Design the worm that takes a 1,350 rpm motor down 10:1 onto a throated bronze wheel with 30 teeth, axial module 1.5, cut right-handed, at 31.5 mm between axes; a clutch limits the wheel to 10 N m. Along the worm from the wheel's axis, a ball bearing 10 × 26 × 8 lies from -36 to -28 mm, another 20 × 32 × 7 from 30 to 37, and a 20 mm lip seal rubs at 63. The motor's face is at 72, and its shaft, 11 mm across with a 4 mm key whose top stands 7 mm from the axis, reaches back 23 mm. The worm enters tip first with the wheel already in place, whose throat leaves 15 mm free. It runs in soft grease, and 400 are built each year.

Ten to one on 30 teeth means three starts. The centre distance leaves 2 × 31.5 - 45 = 18 mm for the pitch diameter, and so a lead of 14.1 mm and a lead angle of 14°.

The thread is 24 long; the wheel's teeth reach over 2 × √(24² - 21²) = 23 mm of it. Everything ahead of it is 12 mm or less, so it passes the throat. At the clutch's slip the wheel pushes the worm along with 10 / 0.0225 = 444 N, which a 3 mm shoulder, 23.5 across, passes to the larger bearing in one direction.

The motor end is hollow and keyed, so no coupling is needed. A groove inside gives the broach's chips room and leaves 2.5 mm of wall. The end tapers to 17.7 to open the seal's lip. 16MnCr5 is turned, case-hardened and ground on the seats; the flanks are polished for the bronze.

The part in CadQuery (millimetres):

```python
"""Worm."""

from math import hypot, pi, radians, tan
import cadquery as cq

LEAD_IN = 0.5  # chamfer of bores and spigots
RELIEF = 3  # width of the chip groove in the bore
CENTRE_D = 3.5  # 60 degree centre holes
TIGHT, TIP_TIGHT = 0.01, 0.003  # bearing journals are k6; the worm's tip, which enters a fitted bearing, is j5
CENTRES = 31.5  # between the axes of worm and wheel
MODULE, TEETH, STARTS = 1.5, 30, 3  # axial module
PRESSURE = 20
BACKLASH, TIP_ROOM = 0.1, 0.3  # off the wheel's teeth, and again off the worm's; under each one's tips
WHEEL_PD = MODULE * TEETH
WORM_PD = 2 * CENTRES - WHEEL_PD
WORM_OD, WORM_ROOT = WORM_PD + 2 * MODULE, WORM_PD - 2 * (MODULE + TIP_ROOM)
WORM_LEAD = pi * MODULE * STARTS
WORM_GAP = pi * MODULE / 2 + BACKLASH - (WORM_PD - WORM_ROOT) * tan(radians(PRESSURE))  # at the root
TIP_BEARING = (10, 26, 8)  # 6000, slides in H7 and takes the thrust away from the motor on its floor
HUB_BEARING = (20, 32, 7)  # 6804, slides in H7 and takes the thrust toward the motor
TIP_SEAT_X = -36
SHAFT_D = 11
SHAFT_KEY = 4
SHAFT_KEY_TOP = 7
WORM_L, WORM_SHANK, WORM_SHOULDER, WORM_SHOULDER_X = 24, 12, 23.5, 27
HUB_BEARING_X, WORM_END_X, WORM_BORE_L, WORM_KEYWAY_L = 30, 68.5, 23, 17
WORM_KEYWAY_R = SHAFT_KEY_TOP + 0.3


def broken(*corners):
    """A closed outline; a corner (a, b, c) is chamfered by c."""
    out = []
    for k, corner in enumerate(corners):
        if len(corner) == 2:
            out.append(corner)
            continue
        a, b, c = corner
        for other in (corners[k - 1], corners[(k + 1) % len(corners)]):
            far = hypot(other[0] - a, other[1] - b)
            out.append((a + (other[0] - a) * c / far, b + (other[1] - b) * c / far))
    return out


def half_section(outline):
    """The sketch of a turned piece from (diameter, z) corners, with their chamfers."""
    return cq.Workplane("XZ").polyline(radial(outline)).close()


def radial(outline):
    return broken(*[(d / 2, *rest) for d, *rest in outline])


def centre_hole(z):
    return [(0, z + CENTRE_D / 2 / tan(radians(30))), (CENTRE_D, z)]


def groove_turn(root_r, mouth_r, root_w, flank, lead):
    """One turn of a right-handed trapezoidal groove, centred on +x at z = 0."""
    mouth_w = root_w + 2 * abs(mouth_r - root_r) * tan(radians(flank))
    path = cq.Wire.makeHelix(lead, lead, root_r)
    return (
        cq.Workplane("XZ")
        .polyline([(root_r, -root_w / 2), (mouth_r, -mouth_w / 2), (mouth_r, mouth_w / 2), (root_r, root_w / 2)])
        .close()
        .sweep(path, isFrenet=True)
        .solids()
    )


TIP_JOURNAL_X = TIP_SEAT_X + TIP_BEARING[2]
WORM_FLOOR_X, CHIP_ROOM_X = WORM_END_X - WORM_BORE_L, WORM_END_X - WORM_KEYWAY_L
WORM = [*centre_hole(TIP_SEAT_X), (TIP_BEARING[0] + TIP_TIGHT, TIP_SEAT_X, LEAD_IN), (TIP_BEARING[0] + TIP_TIGHT, TIP_JOURNAL_X), (WORM_SHANK, TIP_JOURNAL_X),
        (WORM_SHANK, -WORM_L / 2), (WORM_OD, -WORM_L / 2, 1), (WORM_OD, WORM_L / 2), (WORM_SHANK, WORM_L / 2), (WORM_SHANK, WORM_SHOULDER_X),
        (WORM_SHOULDER, WORM_SHOULDER_X, LEAD_IN), (WORM_SHOULDER, HUB_BEARING_X), (HUB_BEARING[0] + TIGHT, HUB_BEARING_X),
        (HUB_BEARING[0] + TIGHT, WORM_END_X - 3), (HUB_BEARING[0] - 2.3, WORM_END_X), (SHAFT_D, WORM_END_X, LEAD_IN), (SHAFT_D, CHIP_ROOM_X),
        (2 * WORM_KEYWAY_R + 0.4, CHIP_ROOM_X), (2 * WORM_KEYWAY_R + 0.4, CHIP_ROOM_X - RELIEF), (SHAFT_D - 0.3, CHIP_ROOM_X - RELIEF),
        (SHAFT_D - 0.3, WORM_FLOOR_X), (0, WORM_FLOOR_X - 0.3 * SHAFT_D)]

worm = half_section(WORM).revolve(360, (0, 0, 0), (0, 1, 0))
turn = groove_turn(WORM_ROOT / 2, WORM_OD / 2 + 0.2, WORM_GAP, PRESSURE, WORM_LEAD)  # the flanks are polished after hardening, in place of thread grinding
for start in range(STARTS):
    for k in (-1, 0):
        worm = worm.cut(turn.rotate((0, 0, 0), (0, 0, 1), 360 * start / STARTS).translate((0, 0, WORM_LEAD * k)))
keyway = cq.Workplane(origin=(0, 0, CHIP_ROOM_X - 1)).box(
    WORM_KEYWAY_R, SHAFT_KEY, WORM_KEYWAY_L + 1, centered=(False, True, False)
)

result = worm.cut(keyway)
```
